Lower front cover of a hotel robot, 2,000 a year. Datum: body axis and floor, door toward -y.

It covers the half y < 0, from a light ring at 226 mm to two cheeks at 603. The skin's radius is 213 above 560 and flares to 243 at the ring. A half-elliptical panel lies in its face at radius 210, 262 wide and 211 deep under 603; the skin must run in to it smoothly.

At y = 0 it meets the rear cover, 3.5 thick, down to 271; below that come the scanner's recess and, from 246 down, the scanner's trim. The rear cover's own ribs, at 344, 454 and 584, reach 8 mm past y = 0 behind this cover's wall, with 0.3 of play. The cheeks' walls have an inner radius of 210; from 56 to 76 degrees off the door's middle their aprons hang down behind this cover. No joint may gape when a guest pushes with 75 N.

Tapping screws of 4.2 mm come from inside, toward the door, with seats at (±165, -108, 520), (±154, -138, 322) and (±60, -186, 324).

The body is widest at y = 0, so half of it draws straight out toward the door. I mould it in ABS with a 3 mm wall. All six screw bosses, 8.4 thick with 3.3 mm pilots, point the same way and need no slides.

Round the panel the skin sinks in a scoop. Its outer edge is a half ellipse about 279 wide and 267 deep, so the flank slopes from the flared skin to the upright panel and releases from the mould. The flank starts 0.5 mm outside the skin and so cuts it without a step; started 1.5 mm under the skin, it would leave a square step without draft round the scoop.

Screws alone would let the long joints gape. At each side three ribs, at 330, 440 and 570 mm, reach 8 mm past y = 0 and lie behind the rear cover's wall with 0.3 of play. They catch the rear cover when it is pushed in; its own ribs catch this one. Below the lowest of those, at 344, the rear cover leaves this cover's side edge free for 118 mm. Taken as a strip, that end bends some twenty times as far as the 130 mm between two ribs, so without more backing a push of 75 N near the foot opens the joint. I therefore ask the designer of the scanner's trim to carry its floor, at 243 to 246, 8 mm past y = 0 behind this wall at both sides, with the same play. The edge is then backed again after 98 mm, and only its last 17 hang free. I keep the inside of this wall plain there, to leave the floor its room. Along the top, four laps 1.6 thick stand 14 mm up behind the cheeks, on both sides of each apron. Top and bottom edges stop 0.5 mm short of 603 and 226. A level rib at 262 stiffens the lower edge.

The part in build123d (millimetres):

```python
"""Front shell."""

from functools import cache
from math import cos, radians, sin, sqrt, tan
from build123d import *

WALL = 3
REAR_WALL = 3.5
SEAM = 0.5
BOND = 0.1
RING_TOP = 226
BODY_R, FLARE_Z, FLARE_R = 213, 560, 1870
SILL_Z = 603
PANEL_R = 210
SCOOP, PANEL = (141, 270), (131, 211)  # half width and depth of the two half ellipses under the sill
SCOOP_STEP = -0.5  # depth under the skin at which the flank starts: below zero it starts outside, and cuts the skin without a step
SHELL_FINGERS = (330, 440, 570)
FINGER_REACH = 8
FINGER_PLAY = 0.3
TONGUES = [(47, 55.7), (76.3, 86)]
PLATE_Z = 304
PLATE_T = 3
SHELF_Z = 535
PLATE_TOP = PLATE_Z + PLATE_T
BOSS_D = 8.4
PILOT_D = 3.3
BRACKET_HOLE = 15
SHELL_BOSSES = [(x, -108, SHELF_Z - BRACKET_HOLE) for x in (-165, 165)] + [(x, -138, PLATE_TOP + BRACKET_HOLE) for x in (-154, 154)]
STRAP_Y = -186
PANEL_BOSSES, SMILE_BOSSES, SCOOP_BOSSES = ([(x, STRAP_Y, z) for x in (-w, w)] for w, z in ((60, 505), (28, 428), (60, 324)))


def around(r, angle, z=0):
    """A point at a radius from the body's axis."""
    return Vector(r * sin(radians(angle)), -r * cos(radians(angle)), z)


def flare(z, inset=0):
    """(r, z) on the body's skin."""
    return (BODY_R + FLARE_R - sqrt(FLARE_R ** 2 - max(FLARE_Z - z, 0) ** 2) - inset, z)


def figure(*points):
    """A face bounded by lines; a list of three points is an arc, and a third number rounds that corner."""
    runs = [p if isinstance(p, list) else [p[:2]] for p in points]
    with BuildSketch() as sketch:
        with BuildLine():
            for run, following in zip(runs, runs[1:] + runs[:1]):
                if len(run) == 3:
                    ThreePointArc(*run)
                if (Vector(run[-1]) - Vector(following[0])).length > 1e-6:
                    Line(run[-1], following[0])
        make_face()
        for p in points:
            if isinstance(p, tuple) and len(p) == 3:
                fillet(sketch.vertices().sort_by_distance(p[:2])[0], p[2])
    face = sketch.face()
    return face if face.normal_at().Z > 0 else -face


def turned(*points, start=0, end=360):
    """A profile of (r, z) revolved about z between two angles."""
    with BuildPart() as body:
        with BuildSketch(Plane((0, 0, 0), around(1, start), around(1, start - 90))):
            add(figure(*points))
        revolve(axis=Axis.Z, revolution_arc=end - start)
    return body.part


def prism(face, plane, start, end, taper=0):
    """A flat shape extruded between two offsets of a plane."""
    with BuildPart() as body:
        with BuildSketch(plane.offset(start)):
            add(face)
        extrude(amount=end - start, taper=taper)
    return body.part


def across(*points, half=300):
    """An outline of (y, z) extruded through the width of the robot."""
    return prism(figure(*points), Plane.YZ, -half, half)


def block(x0, x1, y0, y1, z0, z1):
    return Solid.make_box(x1 - x0, y1 - y0, z1 - z0, Plane((x0, y0, z0)))


def pin(at, way, d, length, draft=0.0):
    """A round pin from a point; a positive draft widens it on its way."""
    plane = Plane(at, z_dir=way)
    if draft:
        return Solid.make_cone(d / 2, d / 2 + length * tan(radians(draft)), length, plane)
    return Solid.make_cylinder(d / 2, length, plane)


def bosses(points, way, inside, d=BOSS_D, bore=PILOT_D):
    """Screw bosses from their seats to the wall, cored down to it; inside(inset) is the body under the skin."""
    root, floor = inside(WALL / 2), inside(WALL + 0.7)
    return [(pin(p, way, d, 60, 0.6) & root) - (pin(p, way, bore + 0.1, 60, -0.55) & floor) for p in points]


def rib(z, r, half):
    """A level stiffening rib inside the door half of a wall of radius r."""
    return turned((r - 2, z - 1.05), (r - 2, z + 1.05), (r - 8, z + 0.65), (r - 8, z - 0.65), start=-half, end=half)


def trunk(inset, low=RING_TOP - 20, high=930, seam=180):
    """The flared body under the skin."""
    return turned((0, low), [flare(low, inset), flare((low + FLARE_Z) / 2, inset), flare(FLARE_Z, inset)], flare(high, inset), (0, high), start=seam, end=seam + 360)


def half_ellipse(size, grown=0):
    """The U under the sill, through the door side."""
    with BuildPart() as shape:
        with BuildSketch(Plane.XZ.offset(60)):
            with Locations((0, SILL_Z)):
                Ellipse(size[0] + grown, size[1] + grown)
        extrude(amount=200)
    return shape.part


@cache
def scooped(inset):
    """The body with the U-shaped scoop: a flank from the flared skin in to the upright panel."""
    rails = [[], []]
    for k in range(25):
        turn = radians(-102 + 8.5 * k)
        (xo, zo), (xi, zi) = ((a * sin(turn), SILL_Z - b * cos(turn)) for a, b in ((SCOOP[0] + inset / 3, SCOOP[1] + inset), PANEL))
        outer = Vector(xo, -sqrt(flare(zo, inset + SCOOP_STEP)[0] ** 2 - xo ** 2), zo)
        inner = Vector(xi, -sqrt((PANEL_R - inset) ** 2 - xi ** 2), zi)
        rails[0].append(outer)
        rails[1].append(inner + (inner - outer) * 0.4)
    flank = Face.make_surface_from_curves(*(Edge.make_spline(rail, parameters=list(range(25))) for rail in rails))
    with BuildPart() as body:
        add(trunk(inset, high=SILL_Z + 25))
        add(Solid.extrude(flank, (0, -60, 0)), mode=Mode.SUBTRACT)
    return body.part


def tongue(start, end):
    """The lap that stands up behind a cheek."""
    r = BODY_R - WALL - BOND
    return turned((r + 1, SILL_Z - 12), (r + 1, SILL_Z - SEAM), (r, SILL_Z - SEAM), (r, SILL_Z + 14), (r - 1.6, SILL_Z + 14), (r - 1.6, SILL_Z - 4), start=start, end=end)


def finger(z, neighbour):
    """A level rib that reaches across the right side seam and lies behind the next cover's wall; those of the two covers alternate."""
    skin, seam = flare(z)[0], -SEAM / 2
    inner, outer = skin - 8, skin - neighbour - FINGER_PLAY
    plan = figure((inner - 1.2, -60), (skin, -60), (skin, seam), (outer, seam), (outer - 0.1, FINGER_REACH - 3), (outer - 1.8, FINGER_REACH), (inner, FINGER_REACH))
    return prism(plan, Plane.XY, z - 2, z + 2) & across((-60, z - 1.4), (FINGER_REACH, z - 0.75), (FINGER_REACH, z + 0.75), (-60, z + 1.4)) & trunk(WALL / 2)


def fingers(levels, neighbour):
    right = [finger(z, neighbour) for z in levels]
    return right + [one.mirror(Plane.YZ) for one in right]


with BuildPart() as shell:
    add(scooped(0))
    add(scooped(WALL), mode=Mode.SUBTRACT)
    add(block(-300, 300, -300, -SEAM / 2, RING_TOP + SEAM, SILL_Z - SEAM), mode=Mode.INTERSECT)
    add(half_ellipse(PANEL), mode=Mode.SUBTRACT)
    add([lap for start, end in TONGUES for lap in (tongue(start, end), tongue(-end, -start))])
    add(fingers(SHELL_FINGERS, REAR_WALL))
    add(bosses(SHELL_BOSSES + SCOOP_BOSSES, (0, -1, 0), trunk))
    add(rib(262, flare(262)[0], 72))

result = shell.part
```
